Twenty shells a year close the back of a prosthetic hand, used indoors. With X from wrist to fingertips, Y to the thumb and Z out of the palm, the shell meets the palm cover at Z=-17 on the outline (0,-34), (10,-54), (98,-54), (106.5,-26), (112,1), (108,33), (84,30), (46,51.5), (32,30), (18,33), (0,12), where a lip 0.8 thick and 1.2 high hangs 1 mm inside; the palm cover's 18 mm slot for the thumb, centred at (60,43.6), is open to the seam, and the shell closes it up to Z=-12.3; the frame's edge is 2.8 mm inside the outline and its back is at Z=-20, with M2 screws emerging at (4.8,-30.5), (17.5,24.5), (91,-10) and M2 threads at (92,24.5), (84,-48.6). It clears a board (X 30 to 67, Y -48 to 21) with leads to Z=-34, a 25 mm wrist tang at Y=-12 down to Z=-27.5, cables of 4.6 and 3.2 mm at Y=-36.7 and -45, and finger leads rising behind knuckles at (118,23), (121,1), (117,-21), (109,-43), all above Z=-42.

The shape is mostly curved and only 20 are needed, so it is printed in a tough resin and no mould is paid for. The wall is 1.8 mm at the sides and the crown. The shell domes to Z = -38, which leaves the inside at -36.2, clear of the leads, and slopes down toward the knuckles. On that slope the wall thins to about 1.4 mm, and to about 0.9 in the hollow behind each knuckle, which is still thick enough to print.

Left whole, the foot of that slope would cut into the frame's rear edge by 0.1 mm, and by 0.3 beside the middle finger's scallop, and the shell wouldn't seat freely at the front. So the inside is cut back there to 2.6 mm from the outline, from the seam to Z=-20.2, which leaves 0.2 mm of gap beside the frame and behind it. The hollows behind the knuckles stop at Z=-21.5, so that about 1 mm of wall is left at the cut.

At the seam a step leaves 0.8 mm of wall outside the palm cover's lip, with 0.2 mm of gap. Bosses of 6.4 mm stand against the frame. Three have 3.2 mm holes for bonded M2 inserts, as threads in resin wear out. The other two keep 5 mm of resin under the screw heads, which sink in 4.2 mm wells.

Scallops 8 mm wide behind each knuckle give the finger leads room to loop. The wrist end is open 25.8 mm wide for the tang, and two slots, each 1 mm wider than its cable, let the cables out. A tongue 17.6 mm wide and 1.5 thick stands 4.7 mm above the seam and closes the thumb's slot.

The part in CadQuery (millimetres):

```python
"""Back cover."""

import math
import cadquery as cq

Z = cq.Vector(0, 0, 1)
KNUCKLES = {"index": (118, 23, 2), "middle": (121, 1, -2), "ring": (117, -21, -10), "little": (109, -43, -12)}  # x, y, splay
THUMB_AT, THUMB_SLANT = (55, 35, -1), -30
WRIST_AT = (-12, -12, -19)
SHOULDER = -8.7
GROOVE_Y = 0.8
SEAM = -17
BACK_FACE = -38
WALL = 1.8
PLAN = [(0, -34), (10, -54), (98, -54), (106.5, -26), (112, 1), (108, 33), (84, 30), (46, 51.5), (32, 30), (18, 33), (0, 12)]
CROWN = [(22, -27), (26, -42), (58, -42), (62, -24), (64, -4), (62, 13), (56, 14), (47, 16), (39, 15), (30, 15), (22, 6)]
PLAN_BLEND = [5, 5, 2, 8, 8, 2, 5, 3, 3, 5, 5]
CORNER_OF_FRONT = range(2, 7)
LIP_H, LIP_T, PRINT_GAP = 1.2, 0.8, 0.2
SCALLOP_W, SCALLOP_END = 8, -17
FLUTE, FLUTE_DEPTH = (26, 5.8), 0.6  # half length and half width of the hollow behind each knuckle
FLUTE_FOOT = -21.5               # the hollows stop short of the cut for the frame's edge, where the wall is thin
FACET = cq.Plane(origin=(30, -47.5, -33), normal=(-0.05, -0.65, -0.76))  # the flat on the heel of the back cover, on the little finger's side
LOBE_X, LOBE_BACK, DOME_SIDE = (28, 88), -28, (15, 17.5, 21.3)  # the thumb's lobe is a flat step beside the dome: its flank's centre y and half axes
THUMB_SLOT = (9, -8.5, -11.3)    # half width, inner wall, floor
TONGUE_Y = (8.2, 9.7)
COVER_SCREWS = [(4.8, -30.5), (17.5, 24.5), (91, -10)]
BOSS_D = 6.4
BACK_SCREWS, BACK_SEAT, HEAD_HOLE = [(92, 24.5), (84, -48.6)], 5, 4.2  # sunk in the back of the hand, behind index and little finger
FRAME_T, FRAME_INSET = 3, 2.8
FRAME_BACK = SEAM - FRAME_T
CABLE_CLAMP_X = 14
CABLES_Y = (-36.7, -45)
CABLES_D = (4.6, 3.2)
NECK_D = 25
TANG_X = (10, 29.6)
TANG_T = 7.5


def sin(angle):
    return math.sin(math.radians(angle))


YOKE = cq.Location(THUMB_AT, (0, 0, 1), THUMB_SLANT)
BASE = {n: cq.Location((x, y, 0), (0, 0, 1), splay) for n, (x, y, splay) in KNUCKLES.items()}


def block(x0, x1, y0, y1, z0, z1):
    return cq.Workplane("XY", origin=(x0, y0, z0)).box(x1 - x0, y1 - y0, z1 - z0, centered=False)


def rods(d, points, z, length):
    """Upright rods that hang down from one height."""
    return cq.Workplane("XY", origin=(0, 0, z)).pushPoints(points).circle(d / 2).extrude(-length)


def inset(points, by):
    """A counter-clockwise polygon with every side moved inward."""
    moved = []
    for before, here, after in zip(points[-1:] + points, points, points[1:] + points):
        a = (cq.Vector(*here) - cq.Vector(*before)).normalized()
        b = (cq.Vector(*after) - cq.Vector(*here)).normalized()
        p = cq.Vector(*here) + Z.cross(a + b) * (by / (1 + a.dot(b)))
        moved.append((p.x, p.y))
    return moved


def blended(points, z, more=0.0):
    """The palm's outline at one height, its corners blended."""
    bends, edges = [], []
    for before, here, after, blend in zip(points[-1:] + points, points, points[1:] + points, PLAN_BLEND):
        p = cq.Vector(*here, z)
        a, b = cq.Vector(*before, z) - p, cq.Vector(*after, z) - p
        reach = min(blend + more, 0.42 * a.Length, 0.42 * b.Length)
        bends.append([p + a.normalized() * reach, p, p + b.normalized() * reach])
    for bend, following in zip(bends, bends[1:] + bends):
        edges += [cq.Edge.makeBezier(bend), cq.Edge.makeLine(bend[2], following[0])]
    return cq.Wire.assembleEdges(edges)


def back_body(wall=0.0):
    """The back of the hand: round at the sides and the wrist, a long slope to the knuckles."""
    levels = []
    for angle in range(0, 91, 10):
        rise = sin(angle)
        side, front = 1 - math.sqrt(1 - 0.995 * rise ** 2), rise ** 2
        points = [(x + (cx - x) * (front if k in CORNER_OF_FRONT else side), y + (cy - y) * side) for k, ((x, y), (cx, cy)) in enumerate(zip(inset(PLAN, wall), CROWN))]
        levels.append(blended(points, SEAM + (BACK_FACE + wall - SEAM) * rise, 5 * rise ** 2 - wall / 2))
    body = cq.Workplane(obj=cq.Solid.makeLoft(levels))
    heel = cq.Workplane(FACET).workplane(offset=-wall).rect(400, 400).extrude(100)
    dome = (
        cq.Workplane("YZ", origin=(LOBE_X[0], 0, 0))
        .moveTo(DOME_SIDE[0], SEAM)
        .ellipse(DOME_SIDE[1] - wall, DOME_SIDE[2] - wall)
        .extrude(LOBE_X[1] - LOBE_X[0])
    )
    step = block(*LOBE_X, DOME_SIDE[0], DOME_SIDE[0] - BACK_FACE, LOBE_BACK + wall + SEAM, LOBE_BACK + wall).cut(dome)
    return body.cut(heel).cut(step)


bosses = rods(BOSS_D, COVER_SCREWS + BACK_SCREWS, FRAME_BACK, -BACK_FACE)

flute_floor = back_body(FLUTE_DEPTH)
flutes = [
    cq.Workplane(cq.Plane(base))
    .workplane(offset=FLUTE_FOOT)
    .moveTo(SHOULDER, GROOVE_Y)
    .ellipse(*FLUTE)
    .extrude(BACK_FACE)
    .cut(flute_floor)
    for base in BASE.values()
]

# the foot of the front slope is cut back round the frame's edge
frame = (
    cq.Workplane("XY", origin=(0, 0, SEAM))
    .polyline(inset(PLAN, FRAME_INSET - PRINT_GAP))
    .close()
    .extrude(-FRAME_T - PRINT_GAP)
    .edges("|Z")
    .fillet(4)
)
room = back_body(WALL).union(frame).cut(bosses)

piece = back_body()
for flute in flutes:
    piece = piece.cut(flute)
piece = piece.cut(room)

lip = blended(inset(PLAN, WALL - LIP_T - PRINT_GAP), SEAM, -0.4)
piece = piece.cut(cq.Workplane(obj=cq.Solid.extrudeLinear(lip, [], Z * -(LIP_H + PRINT_GAP))))

for base in BASE.values():  # a scallop for the loop of each finger's lead
    scallop = (
        cq.Workplane(cq.Plane(base))
        .moveTo(SHOULDER, GROOVE_Y)
        .slot2D(2 * (SHOULDER - SCALLOP_END), SCALLOP_W)
        .extrude(BACK_FACE)
    )
    piece = piece.cut(scallop)

# the tongue that closes the thumb's slot from behind
tongue = block(PRINT_GAP - THUMB_SLOT[0], THUMB_SLOT[0] - PRINT_GAP, *TONGUE_Y, SEAM - THUMB_AT[2] - 2, THUMB_SLOT[2])
piece = piece.union(cq.Workplane(obj=tongue.val().moved(YOKE)))

neck = block(-1, TANG_X[0], -NECK_D / 2 - 0.4, NECK_D / 2 + 0.4, FRAME_BACK - TANG_T - 0.3, 0)
piece = piece.cut(neck.translate((0, WRIST_AT[1], 0)))

for y, d in zip(CABLES_Y, CABLES_D):
    cable = (
        cq.Workplane("YZ")
        .moveTo(y, SEAM)
        .slot2D(2 * (FRAME_T + d / 2 + 1) + d + 1, d + 1, 90)
        .extrude(CABLE_CLAMP_X)
    )
    piece = piece.cut(cable)

piece = (
    piece.cut(rods(3.2, COVER_SCREWS, FRAME_BACK, 5))
    .cut(rods(2.4, BACK_SCREWS, FRAME_BACK, BACK_SEAT))
    .cut(rods(HEAD_HOLE, BACK_SCREWS, FRAME_BACK - BACK_SEAT, -BACK_FACE))
)

result = piece
```
